Carries the force between the piston and the yoke of an air gripper. Heights in mm from the rod's lower end.
- Piston and a washer: a 6.5 mm bore over the lowest 5.4 mm, clamped against a shoulder there by an M4 × 12 screw from below, of which 8.6 mm enters the rod. An O-ring seals on this length.
- Yoke: seats at 42.7 mm, with a 6.6 mm socket 3.3 mm deep. An M4 × 12 screw from above enters by 8.8 mm.
- Between them, a 10 mm lip seal and a 10.1 mm bush. With the jaws shut, the bush ends 5.3 mm below the yoke's seat.
- The rod must be held by a thin 8 mm spanner while either screw is tightened.
- Load: 513 N push, 450 N pull. Dry, unoiled air. 300 a year.

Dry air gives the rod no oil film against rust, so it is stainless 303, which also turns and taps cleanly. The 10 mm diameter is ground centreless for the seal.

Both ends are turned close to the collet with a 6.47 mm spigot, 0.03 mm under the piston's bore. The lower spigot is 5.4 mm long and the upper one 3 mm, short of its socket's floor, so that the shoulder seats. The M4 threads are 10.5 mm deep, which clears both screws' ends. A pull of 450 N is 450 / 8.8 = 51 MPa in an M4 screw.

Spanner flats, 8 mm across and 3.6 mm high, start 1.2 mm below the yoke's seat. They end 4.8 mm below it, 0.5 mm clear of the bush, so no cut edge runs on its bore. The upper shoulder has a slim 1 mm long chamfer to lead the seal on. The square ends of the flats just below it could nick the lip, so the seal must pass them on a sleeve of 0.02 mm film; at 10.04 mm over the rod, this also goes through the bush and is then drawn off upward.

CAD program (FreeCAD, mm):

```python
"""Piston rod, upright. The origin is on its axis, level with the piston's underside and 7.8 mm below the rod's lower end."""

from math import acos, cos, degrees, radians, sin

import FreeCAD as App
import Part
from FreeCAD import Vector

EDGE = 0.3
PIVOT_R = 23
PIVOT_Z = 66.9
BORE_Z = 4
SEAL_LEAD = (0.5, 1)  # lead-in for seals, radial and axial
TAP_DRILL = {3: 2.5, 4: 3.3, 4.826: 4.05, 5: 4.2, 6: 5.1}
DRILL_POINT = 0.182  # height of a 140 degree point, in diameters
HEEL_ARM, HEEL_ANGLE = 7.5, 18  # heel pin, below the pivot and inward
FULL_OPENING = 90
LINK_L = 12.35
YOKE_PIN_R = 8.5
YOKE_T = 9.2
YOKE_BOTTOM = -YOKE_T / 2
STROKE = 20
PISTON_H = 8.8
MAGNET_H = 3
MAGNET_SEAT_TOP = PISTON_H + MAGNET_H + 0.2
WASHER_T = 1.2
PISTON_BORE_D = 6.5
ROD_THREAD = 4
ROD_THREAD_L = 10.5
ROD_DRILL_L = 12.5
ROD_D, SPIGOT_D, SPIGOT_Z, TOP_SPIGOT_L = 10, PISTON_BORE_D - 0.03, 7.8, 3
FLATS_AF, FLATS_W, FLATS_FROM = 8, 3.6, 1.2  # spanner flats below the yoke, which stay out of the bush
ROD_SHOULDER_Z = MAGNET_SEAT_TOP + WASHER_T


def link_slope(opening):
    """Degrees by which a link falls from the yoke to the heel; 0 is the toggle's dead centre."""
    return degrees(acos((PIVOT_R - YOKE_PIN_R - HEEL_ARM * sin(radians(HEEL_ANGLE + opening))) / LINK_L))


def yoke_height(opening):
    return PIVOT_Z - HEEL_ARM * cos(radians(HEEL_ANGLE + opening)) + LINK_L * sin(radians(link_slope(opening)))


YOKE_OPEN_Z = yoke_height(FULL_OPENING)
YOKE_SHUT_Z = YOKE_OPEN_Z - STROKE  # 0.6 past dead centre: the jaws are 1.3 degrees past parallel, 1.7 with the pins' play
ROD_SEAT_Z = YOKE_SHUT_Z + YOKE_BOTTOM - BORE_Z
ROD_TOP = ROD_SEAT_Z + TOP_SPIGOT_L


def half_section(*points):
    """A turned outline from (radius, height) corners."""
    corners = [Vector(r, 0, z) for r, z in points]
    return Part.Face(Part.makePolygon(corners + corners[:1]))


def blind_hole(d, depth, drill_d, drill_depth, edge=EDGE):
    """A tapped or reamed hole down from the origin, with its pilot and the drill's point."""
    mouth = [(d / 2 + edge, 0), (d / 2, -edge)]
    step = [(d / 2, -depth), (drill_d / 2, -depth)] if d > drill_d else []
    section = half_section((0, 0), *mouth, *step, (drill_d / 2, -drill_depth), (0, -drill_depth - DRILL_POINT * drill_d))
    return section.revolve(Vector(0, 0, 0), Vector(0, 0, 1), 360)


screw_hole = blind_hole(ROD_THREAD, ROD_THREAD_L, TAP_DRILL[ROD_THREAD], ROD_DRILL_L)
rod = half_section(
    (0, SPIGOT_Z), (SPIGOT_D / 2 - EDGE, SPIGOT_Z), (SPIGOT_D / 2, SPIGOT_Z + EDGE), (SPIGOT_D / 2, ROD_SHOULDER_Z),
    (ROD_D / 2, ROD_SHOULDER_Z), (ROD_D / 2, ROD_SEAT_Z - SEAL_LEAD[1]), (ROD_D / 2 - EDGE, ROD_SEAT_Z),
    (SPIGOT_D / 2, ROD_SEAT_Z), (SPIGOT_D / 2, ROD_TOP - EDGE), (SPIGOT_D / 2 - EDGE, ROD_TOP), (0, ROD_TOP),
).revolve(Vector(0, 0, 0), Vector(0, 0, 1), 360)
rod = rod.cut(screw_hole.rotated(Vector(0, 0, 0), Vector(1, 0, 0), 180).translated(Vector(0, 0, SPIGOT_Z)))
rod = rod.cut(screw_hole.translated(Vector(0, 0, ROD_TOP)))
# Spanner flats hold the rod against either screw
flat = Part.makeBox(ROD_D, ROD_D, FLATS_W, Vector(FLATS_AF / 2, -ROD_D / 2, ROD_SEAT_Z - FLATS_FROM - FLATS_W))
for angle in (0, 180):
    rod = rod.cut(flat.rotated(Vector(0, 0, 0), Vector(0, 0, 1), angle))

result = rod
Part.show(result)
```
